All 96 pistons of a pipetting head, 8 x 12 at 9 mm pitch, hang from this part and must travel alike to within 0.02 mm. Positions are from the middle of the field, in mm. Below lies a retainer plate that traps the piston heads, with M3 threads at x = ±18 and ±54, y = ±40. Above stands a nut tower with a 50 mm flange and four M4 screws on a radius of 20, on the axes. The 8 mm drive screw dips 5 below the top face when the pistons are raised. The part runs on two 8 mm posts at (±61, 0) in flanged bushes, 12 across with 10 under the flange, and carries a 6 mm pin for a home sensor at (45, -18). Starting from rest takes 520 N. 300 are made a year.

The tower pushes in the middle while the pistons resist out to 49.5 mm, so the plate's ends lag. Taking each half as a 54 mm cantilever under 260 N, a 10 mm plate bends FL³/8EI = 0.01 mm, which is 0.12 µL on a 4 mm piston. At 5 mm thick it would be 0.08 mm, or 1 µL between inner and outer channels.

The 10 mm also give the bushes their full seat. A blind bore, 10.4 mm across and 6 mm deep, leaves the screw's end 1 mm of room; stopping it short of the underside keeps the face over the piston heads whole.

The plate is 140 x 90 mm, milled from aluminium 6061 and anodised. The bushes and the sensor pin are pressed in. Eight M3 screws pull the retainer up from above, their heads sunk into the plate.

The part in OpenSCAD (millimetres):

```openscad
// Piston plate.

$fn = 96;

eps = 0.01;

CLEAR = 3.4;      // M3
HEAD_ROOM = 6;    // M3
PRESS = 0.03;
NUT_BORE = 10.4;
PIN_D = 6;
M3_SINK = 3.3;
BLOCK_W = 90;
PLATE_L = 140;
PISTON_PLATE_T = 10;
PLATE_SCREWS = [for (x = [-54, -18, 18, 54], y = [-40, 40]) [x, y]];
TOWER_SCREWS = [for (a = [0 : 90 : 270]) 20 * [cos(a), sin(a)]];
POSTS = [[-61, 0], [61, 0]];
BUSH_D = 12;
PISTON_SENSOR = [45, -18];

THROUGH = PISTON_PLATE_T + eps;

// Holes down from the top face of the plate.
module drill(places, d, depth) {
    for (p = places)
        translate([p[0], p[1], PISTON_PLATE_T - depth])
            cylinder(d = d, h = depth + eps);
}

module counterbore(places, sink, depth) {
    drill(places, CLEAR, depth);
    drill(places, HEAD_ROOM, sink);
}

difference() {
    translate([-PLATE_L / 2, -BLOCK_W / 2, 0])
        cube([PLATE_L, BLOCK_W, PISTON_PLATE_T]);
    counterbore(PLATE_SCREWS, M3_SINK, THROUGH);
    drill(POSTS, BUSH_D, THROUGH);
    drill([PISTON_SENSOR], PIN_D - PRESS, THROUGH);
    drill(TOWER_SCREWS, 4, THROUGH);
    drill([[0, 0]], NUT_BORE, 6);  // room for the screw's end
}
```
